The base carries a welding robot's waist reducer on its pedestal and houses the connections. Datum: pedestal top, z = 0, on the waist axis; y points back.

- Pedestal: M20 threads at (±138, ±178) and (±178, ±138); 12 mm dowels at (±182, 0).
- Reducer: carrier face at z = 90, 230 mm pilot, twelve M16 threads on a 180 circle, the first 15° from x, reached from below. Old grease leaves by an 8 mm port in that face at (-100, 0). Its case bolts' heads sweep a 340 circle from z = 146 up.
- Connector panel, 292 × 108, at y = 460, centred at z = 55; six M6 screws at x = 0 and ±130, 47 above and below centre. Its two water unions, at x = 110 and 19 above and below centre, may leak.
- Hatch, 144 × 104, at x = -150, centred at y = 340, z = 55; four M5 screws, 65 to each side and 45 above and below its centre.
- Stop bar, 45 wide, lying along y on z = 115, held down by two M8 screws at y = 380 and 430; a dog pushes it sideways with 67 kN, 210 from the axis.
- Two cable bundles, 27 and 29 mm, run from the panel up through the reducer. A split frame grips and seals them at x = ±25, z = 41, on a wall at y = 215; four M5 screws at x = ±55, z = 29 and 53.
- Earth, on the same wall: a terminal block with two M5 screws at x = -100, z = 25 and 85, and an M8 stud at x = 108, z = 75.

Loads: 4,900 N m of torque, 8,800 N m of tilt. IP54. 1,500 a year.

Tilt, torque and a box full of connectors call for one stiff hollow piece, so I sand-cast it in ductile iron and mill it from below, then from above.

A round drum leads the load from the reducer to eight lobes on a 28 mm foot. The deck under the carrier is 30 mm thick where the twelve M16 bolts go up through it. The drum's rim is bored to 348, which leaves the turning bolt heads 4 mm. One dowel has a round hole and the other a slot that points at it, so spacing errors don't jam the pair.

The connector box grows out behind with 15 mm walls, and a way under the deck leads the cables to the centre. The water unions get their own corner bay with a 10 mm wall and a drain, so a leak stays away from live contacts. On the box's roof a block with a 45.4 mm slot grips the stop bar between cheeks about 35 mm thick.

The model, in build123d:

```python
"""Base. Here z = 0 lies 130 below the pedestal's top, so each z is 130 more than in the brief."""

from dataclasses import dataclass
from math import asin, atan2, ceil, cos, degrees, hypot, radians, sin, tan
from build123d import *

X, Y, Z = Vector(1, 0, 0), Vector(0, 1, 0), Vector(0, 0, 1)
ORIGIN = Vector(0, 0, 0)
CUT = Mode.SUBTRACT


@dataclass(eq=False)
class Holes:
    """Like holes: their mouths, the way out of the metal, and their size."""
    mouths: list
    out: Vector
    d: float
    depth: float
    kind: str = "drill"  # drill, ream or tap
    through: bool = False
    spot: tuple = None  # diameter and height of a spot face or counterbore above the mouth
    fine: float = None  # pitch of a fine thread

    @property
    def pitch(self):
        return self.fine or PITCH[self.d]

    @property
    def point(self):
        return 140 if self.through or self.kind == "tap" else 118

    @property
    def pilot(self):
        """Diameter and full depth of the drilled hole."""
        if self.kind == "tap":
            return round(self.d - self.pitch + 0.01, 1), self.depth + (0 if self.through else 2 * self.pitch)
        if self.kind == "ream":
            return round(ceil(2 * self.d - 1) / 2 if self.d > 13 else self.d - 0.2, 1), self.depth + (0 if self.through else 1)
        return self.d, self.depth


@dataclass(eq=False)
class Seat:
    """A round machined face or bore: the middle of its floor, and how high above this all metal goes."""
    floor: tuple
    out: Vector
    d: float
    height: float
    lead: float = 0  # height of the mouth, if a part is fitted into it
    island: float = 0  # diameter left standing in the middle


@dataclass(eq=False)
class Flat:
    """An oblong machined face."""
    floor: tuple
    out: Vector
    length: float
    width: float
    height: float


@dataclass(frozen=True)
class Reducer:
    """A cycloidal reducer: output face at z = 0, input toward +z."""
    carrier: float
    case: tuple  # diameter, from, to
    case_bolts: tuple  # count, size, circle, first angle, z under the heads
    carrier_bolts: tuple  # count, size, circle, first angle
    input: tuple  # diameter, z of its end
    tube: float = 0  # outside of the cable tube in a hollow one
    gap: int = 0  # places left empty in the carrier's bolt circle

    @property
    def length(self):
        return self.case[-1][2]

    @property
    def pilot(self):
        return self.case[-1][0]

    @property
    def flange(self):
        """Diameter, from, to."""
        return max(self.case)


@dataclass(eq=False)
class Taper:
    """A self-holding 1:10 electrode taper, ISO 1089: the socket's mouth, the way out of it, its gauge diameter and length."""
    mouth: tuple
    out: Vector
    d: float
    length: float

    @property
    def small(self):
        return self.d - self.length / 10

    @property
    def drilled(self):
        return Holes([self.mouth], self.out, round(self.small, 1), self.length + 6)


def facing(origin, along):
    side = Y if abs(along.X) > 0.5 else X
    return Plane(origin, x_dir=side - along * side.dot(along), z_dir=along)


def at(origin, along=Z, spin=0):
    return Location(facing(origin, along)) * Rot(0, 0, spin)


def polar(r, angle):
    return r * cos(radians(angle)), r * sin(radians(angle))


def ring(centre, out, count, circle, first=0):
    return [facing(centre, out).from_local_coords(polar(circle / 2, first + 360 * k / count)) for k in range(count)]


def corners(a, b, z):
    return [(i * a, j * b, z) for i in (1, -1) for j in (1, -1)]


PITCH = {3: 0.5, 4: 0.7, 5: 0.8, 6: 1, 8: 1.25, 10: 1.5, 12: 1.75, 16: 2, 20: 2.5}
CLEAR = {3: 3.4, 4: 4.5, 5: 5.5, 6: 6.6, 8: 9, 10: 11, 12: 13.5, 16: 17.5, 20: 22}  # ISO 273
STOCK, DRAFT = 3, 1.5  # on castings
LEAD = 0.8  # lead-in chamfer
CUTTER_R = 10  # corners of milled flats
WAIST_REDUCER = Reducer(230, ((280, 10, 68), (347, 68, 92), (296, 92, 102)), (12, 12, 322, 15, 68), (12, 16, 180, 15), (116, 109), 80)


def carrier_ring(reducer, centre, out):
    count, _, circle, first = reducer.carrier_bolts
    return ring(centre, out, count + reducer.gap, circle, first)[reducer.gap:]


def grease_ports(mouths, out, depth, through=True):
    """For taper plugs DIN 906 M12 x 1.5, which seal in the thread."""
    return Holes(mouths, out, 12, depth, "tap", through, fine=1.5)


def dowel_holes(mouths, out, dowel):
    return Holes(mouths, out, dowel[0], dowel[1] / 2 + 0.5, "ream")


def earth_taps(mouths, out, depth=14, through=False):
    return Holes(mouths, out, EARTH_STUD[0], depth, "tap", through)


EARTH_STUD = (8, 12)  # thread, and its length in the casting
LARGE_DOWEL = (12, 28)
DOWEL_SLOT = (LARGE_DOWEL[0] + 2, LARGE_DOWEL[1] / 2 + 0.5)  # length and depth, for the second dowel under a foot
CLAMP_H = 25
ENTRY_T = 20
ENTRY_SCREWS = [(-55, 13), (55, 13)]
PEDESTAL_H = 130
BASE_FOOT_Z, BASE_R, BASE_WALL, BASE_TOP = 158, 186, 14, 283
DECK_Z, WAIST_Z = 190, 220  # underside of the base's deck; the reducer's face on it
BASE_LOBE, BASE_EDGE, BASE_BOLT_AT = 27, 194, (138, 178)
BASE_BOLTS = Holes(corners(*BASE_BOLT_AT, BASE_FOOT_Z) + corners(*BASE_BOLT_AT[::-1], BASE_FOOT_Z), Z, 22, BASE_FOOT_Z - PEDESTAL_H, through=True, spot=(34, 6))
BASE_TOOLING = Holes(corners(161, 161, BASE_FOOT_Z + 1), Z, 8, BASE_FOOT_Z - PEDESTAL_H + 1 + STOCK, through=True)
BASE_DRAINS = Holes(ring((0, 0, WAIST_Z + 1), Z, 4, 296, 45), Z, 8, WAIST_Z - DECK_Z + 3, through=True)
BASE_DOWELS = [(x, 0, PEDESTAL_H) for x in (182, -182)]
BOX_W, BOX_NECK, BOX_TOP, BOX_START, BOX_END, BOX_WALL = 300, 196, 240, 200, 460, 15  # the connector box behind the base
WET_X, WET_Y, WET_WALL = 86, 392, 10  # a drained bay in its corner walls the water unions off from all that is live
PANEL_Z = 185
UNION_D = 22
WELD_SHELL = 50.8
PANEL_SCREWS = Holes([(x, BOX_END, PANEL_Z + z) for x in (-130, 0, 130) for z in (-47, 47)], Y, 6, 12, "tap")
BASE_EARTH = earth_taps([(108, BOX_START + BOX_WALL, 205)], Y, BOX_WALL, True)
EARTH_BLOCK = at((-100, BOX_START + BOX_WALL, PANEL_Z), Y)
EARTH_BLOCK_TAPS = Holes([EARTH_BLOCK.position + Z * z for z in (-30, 30)], Y, 5, BOX_WALL, "tap", True)
PANEL_SOCKETS = {"signal": (-48, -23, 23), "weld": (12, 0, WELD_SHELL), "gun": (58, 24, 17), "gun encoder": (60, -2, 12),
                 "gun signal": (60, -27, 12), "supply": (110, 19, UNION_D), "return": (110, -19, UNION_D)}  # x, z from the middle, hole
GROMMETS = Holes([(x, WET_Y, PANEL_Z + z) for x, z, d in PANEL_SOCKETS.values() if d == UNION_D], Y, 18, WET_WALL, through=True)
WET_DRAIN = Holes([(110, WET_Y + 30, PEDESTAL_H)], -Z, 10, BOX_WALL, through=True)
HATCH = at((-BOX_W / 2, 340, PANEL_Z), -X)
HATCH_SIZE = (144, 104)
HATCH_MOUTH = (114, 74)
HATCH_HOLES = corners(65, 45, 0)
HATCH_SCREWS = Holes([(HATCH * Pos(p)).position for p in HATCH_HOLES], -X, 5, 9, "tap")
WAIST_CARRIER_BOLTS = Holes(carrier_ring(WAIST_REDUCER, (0, 0, DECK_Z), -Z), -Z, CLEAR[16], WAIST_Z - DECK_Z + 7, through=True, spot=(28, 3))
BASE_CLAMP = at((0, BOX_START + BOX_WALL + ENTRY_T / 2, PEDESTAL_H + BOX_WALL + 1), Z, -90)
ENTRY_Z = BASE_CLAMP.position.Z + CLAMP_H
ENTRY_TAPS = Holes([(x, BOX_START + BOX_WALL, ENTRY_Z + side * (CLAMP_H - z)) for side in (-1, 1) for x, z in ENTRY_SCREWS], Y, 5, BOX_WALL, "tap", True)
WAIST_PORT = Vector(-100, 0, 0)  # old grease leaves by the carrier's underside and a way in the deck
WAIST_DRAIN = grease_ports([(-BASE_R - 0.5, 0, (DECK_Z + WAIST_Z) / 2)], -X, 12, False)
DRAIN_WAYS = [Holes(WAIST_DRAIN.mouths, -X, 10, BASE_R + WAIST_PORT.X + 3), Holes([WAIST_PORT + Z * WAIST_Z], Z, 8, (WAIST_Z - DECK_Z) / 2)]
STOP_BAR_W = 45
STOP_BAR_Z = (245, 280)
STOP_SEAT_W = 116
STOP_SEAT_Y = (330, 450)
STOP_BAR_TAPS = Holes([(0, y, STOP_BAR_Z[0]) for y in (380, 430)], Z, 8, 13, "tap")
STOP_BAR_HOLES = Holes([(x, y, STOP_BAR_Z[1]) for x, y, _ in STOP_BAR_TAPS.mouths], Z, CLEAR[8], STOP_BAR_Z[1] - STOP_BAR_Z[0], through=True)
STOP_SLOT = Flat((0, sum(STOP_SEAT_Y) / 2, STOP_BAR_Z[0]), Z, STOP_BAR_W + 0.4, STOP_SEAT_Y[1] - STOP_SEAT_Y[0] + 2 * CUTTER_R + 4, STOP_BAR_HOLES.depth + 2)
BOLT_ROOM = Seat((0, 0, BASE_TOP - 12), Z, 348, 16)  # bored, where the heads of the waist's case bolts pass
BASE_CUTS = [
    Flat((0, 127, PEDESTAL_H), -Z, 420, 680, 5), WAIST_CARRIER_BOLTS, dowel_holes(BASE_DOWELS[:1], -Z, LARGE_DOWEL),
    Seat((0, 0, BASE_TOP), Z, 2 * BASE_R + 16, 5, island=320), Seat((0, 0, WAIST_Z + 5), Z, 262, 4), Seat((0, 0, WAIST_Z), Z, WAIST_REDUCER.carrier, 8, lead=5),
    BASE_BOLTS, BASE_TOOLING, BASE_DRAINS, BOLT_ROOM, STOP_SLOT, STOP_BAR_TAPS, Flat(HATCH.position, -X, HATCH_SIZE[0] + 30, 140, 5),
    Flat((0, BOX_END, PANEL_Z), Y, BOX_W + 20, 130, 6), PANEL_SCREWS, HATCH_SCREWS, BASE_EARTH, EARTH_BLOCK_TAPS, ENTRY_TAPS, GROMMETS, WET_DRAIN, WAIST_DRAIN, *DRAIN_WAYS]


def across(axis, level):
    """The plane square to an axis, whose sketch coordinates are the other two in their order."""
    return {"x": Plane.YZ.offset(level), "y": Plane.XZ.offset(-level), "z": Plane.XY.offset(level)}[axis]


def outline(points):
    """A sketch through corners (u, v) or (u, v, radius)."""
    with BuildSketch() as sketch:
        with BuildLine():
            FilletPolyline([p[:2] for p in points], radius=[p[2] if len(p) > 2 else 0 for p in points], close=True)
        make_face()
    return sketch.sketch


def oblong(u, v, radius=0):
    return outline([(u[0], v[0], radius), (u[1], v[0], radius), (u[1], v[1], radius), (u[0], v[1], radius)])


def wrapped(circles, inset=0):
    """A sketch whose edge runs anticlockwise round circles (u, v, radius); a negative radius is a hollow."""
    circles = [(u, v, r - inset) for u, v, r in circles]
    spans = []
    for (u0, v0, r0), (u1, v1, r1) in zip(circles, circles[1:] + circles[:1]):
        side = degrees(atan2(v1 - v0, u1 - u0) + asin((r0 - r1) / hypot(u1 - u0, v1 - v0))) - 90
        spans.append((Vector(u0, v0) + polar(r0, side), Vector(u1, v1) + polar(r1, side)))
    with BuildSketch() as sketch:
        with BuildLine():
            for (start, end), (following, _) in zip(spans, spans[1:] + spans[:1]):
                Line(start, end)
                if (following - end).length > 0.001:
                    TangentArc(end, following, tangent=end - start)
        make_face()
    return sketch.sketch


def slab(sketch, axis, start, end, mode=Mode.ADD, taper=0):
    way = {"x": X, "y": Y, "z": Z}[axis] * (1 if end > start else -1)
    face = (across(axis, start) * sketch).face()
    return extrude(face if face.normal_at().dot(way) > 0 else -face, abs(end - start), taper=taper, mode=mode)


def turn(profile, origin=ORIGIN, along=Z, mode=Mode.ADD, arc=(0, 360)):
    """Revolves corners (radius, height) or (radius, height, rounding)."""
    return revolve((at(origin, along, arc[0]) * (Plane.XZ * outline(profile))).face(), Axis(origin, along), arc[1] - arc[0], mode=mode)


def hole_profile(holes):
    d, depth = holes.pilot
    r, over = holes.d / 2, 0.5 if holes.through else 0
    mouth = [(r + 0.5, 0), (r, -0.5)] if holes.kind == "ream" else [(r, 0)]
    top = [(0, holes.spot[1]), (holes.spot[0] / 2, holes.spot[1]), (holes.spot[0] / 2, 0)] if holes.spot else [(0, 0)]
    pilot = [(d / 2, -holes.depth), (d / 2, -depth)] if depth > holes.depth else []
    return top + mouth + [(r, -holes.depth - over)] + pilot + [(0, -depth - (over or d / 2 / tan(radians(holes.point / 2))))]


def seat_profile(seat):
    r, island = seat.d / 2, seat.island / 2
    wall = [(r, seat.lead - LEAD), (r + LEAD, seat.lead), (r + LEAD, seat.height)] if seat.lead else [(r, seat.height)]
    return [(island, 0), (r, 0), *wall, (island, seat.height)]


def machine(*cuts):
    """Cuts flats, seats and holes in the piece that is being built."""
    for cut in cuts:
        if isinstance(cut, Flat):
            sketch = oblong((-cut.length / 2, cut.length / 2), (-cut.width / 2, cut.width / 2), CUTTER_R)
            extrude(facing(cut.floor, cut.out) * sketch, cut.height, dir=cut.out, mode=CUT)
        elif isinstance(cut, Seat):
            turn(seat_profile(cut), cut.floor, cut.out, CUT)
        elif isinstance(cut, Taper):
            machine(cut.drilled)
            turn([(0, 0), (cut.d / 2, 0), (cut.small / 2, -cut.length), (0, -cut.length)], cut.mouth, cut.out, CUT)
        else:
            hole = turned(hole_profile(cut))
            add([at(mouth, cut.out) * hole for mouth in cut.mouths], mode=CUT)


def machined(blank, cuts):
    with BuildPart() as piece:
        add(blank)
        machine(*cuts)
    return piece.part


def turned(profile, *cuts):
    with BuildPart() as piece:
        turn(profile)
        machine(*cuts)
    return piece.part


def dowel_slot(mouth):
    """It points at the other dowel of the pair, so that only its flanks locate."""
    x, y, z = mouth
    with BuildSketch(across("z", z)) as sketch:
        with Locations((x, y)):
            SlotOverall(DOWEL_SLOT[0], LARGE_DOWEL[0], rotation=degrees(atan2(y, x)))
    return sketch.sketch


def base_casting():
    low, inner, (a, b), hatch = PEDESTAL_H - STOCK, BASE_R - BASE_WALL, BASE_BOLT_AT, HATCH.position.Y
    quarter = [(BASE_EDGE + 40, 85, -40), (b, a, BASE_LOBE), (a, b, BASE_LOBE), (85, BASE_EDGE + 40, -40)]
    foot = [(*tuple(Vector(u, v).rotate(Axis.Z, 90 * k))[:2], r) for k in range(4) for u, v, r in quarter]
    box = lambda half: [(-half, low), (half, low), (half - 3, BOX_TOP + 2, 8), (3 - half, BOX_TOP + 2, 8)]
    with BuildPart() as casting:
        slab(wrapped(foot), "z", low, BASE_FOOT_Z + 1, taper=DRAFT)
        turn([(0, BASE_FOOT_Z), (BASE_EDGE - 1.5, BASE_FOOT_Z), (BASE_R + 1, BASE_FOOT_Z + 12, 20), (BASE_R - 2, BASE_TOP + STOCK), (0, BASE_TOP + STOCK)])
        slab(outline(box(BOX_W / 2)), "y", BOX_START, BOX_END + STOCK)
        slab(outline(box(BOX_NECK / 2)), "y", 100, BOX_START)
        turn([(180, BASE_FOOT_Z), (BASE_R + 5, BASE_FOOT_Z), (BASE_R + 2, BASE_TOP - 2), (180, BASE_TOP - 2)], arc=(-104, -76))  # pad for the zero mark
        slab(oblong((-STOP_SEAT_W / 2, STOP_SEAT_W / 2), STOP_SEAT_Y, 8), "z", BOX_TOP, STOP_BAR_Z[1], taper=DRAFT)
        slab(oblong((STOCK - STOP_BAR_W / 2, STOP_BAR_W / 2 - STOCK), (STOP_BAR_Z[0] + STOCK, BASE_TOP + 10), 3), "y", *STOP_SEAT_Y, CUT)
        slab(oblong((hatch - HATCH_SIZE[0] / 2 - 4, hatch + HATCH_SIZE[0] / 2 + 4), (low, BOX_TOP)), "x", 8 - BOX_W / 2, -BOX_W / 2 - STOCK)
        turn([(0, low), (inner - 2, low), (inner - 4, DECK_Z - 2, 6), (62, DECK_Z - 2, 10), (60, WAIST_Z + STOCK), (110, WAIST_Z + STOCK), (111, WAIST_Z + 7), (127, WAIST_Z + 7),
              (129, WAIST_Z + 1), (inner - 2, WAIST_Z + 1, 6), (inner, BASE_TOP + STOCK), (0, BASE_TOP + STOCK)], mode=CUT)
        slab(oblong((BOX_WALL - BOX_W / 2, BOX_W / 2 - BOX_WALL), (PEDESTAL_H + BOX_WALL, BOX_TOP - BOX_WALL), 8), "y", BOX_START + BOX_WALL, BOX_END + STOCK, CUT)
        slab(oblong((WET_X - WET_WALL, BOX_W / 2 - 6), (PEDESTAL_H + 6, BOX_TOP - 6)), "y", WET_Y - WET_WALL, BOX_END + STOCK)
        slab(oblong((WET_X, BOX_W / 2 - BOX_WALL), (PEDESTAL_H + BOX_WALL, BOX_TOP - BOX_WALL), 8), "y", WET_Y, BOX_END + STOCK, CUT)
        slab(oblong((-80, 80), (PEDESTAL_H + BOX_WALL - 3, DECK_Z), 8), "y", 130, BOX_START, CUT)  # cable way under the deck
        slab(oblong((-45, 45), (ENTRY_Z - 17, ENTRY_Z + 17), 12), "y", BOX_START - 5, BOX_START + 2 * BOX_WALL, CUT)
        extrude(HATCH * Pos(0, 0, STOCK) * oblong(*((-size / 2, size / 2) for size in HATCH_MOUTH), 6), 30, dir=X, mode=CUT)
    return casting.part


blank = machined(base_casting(), BASE_CUTS)
mouth = BASE_DOWELS[1]

with BuildPart() as foot:
    add(blank)
    extrude(dowel_slot(mouth), DOWEL_SLOT[1], dir=Z, mode=CUT)

result = foot.part
```
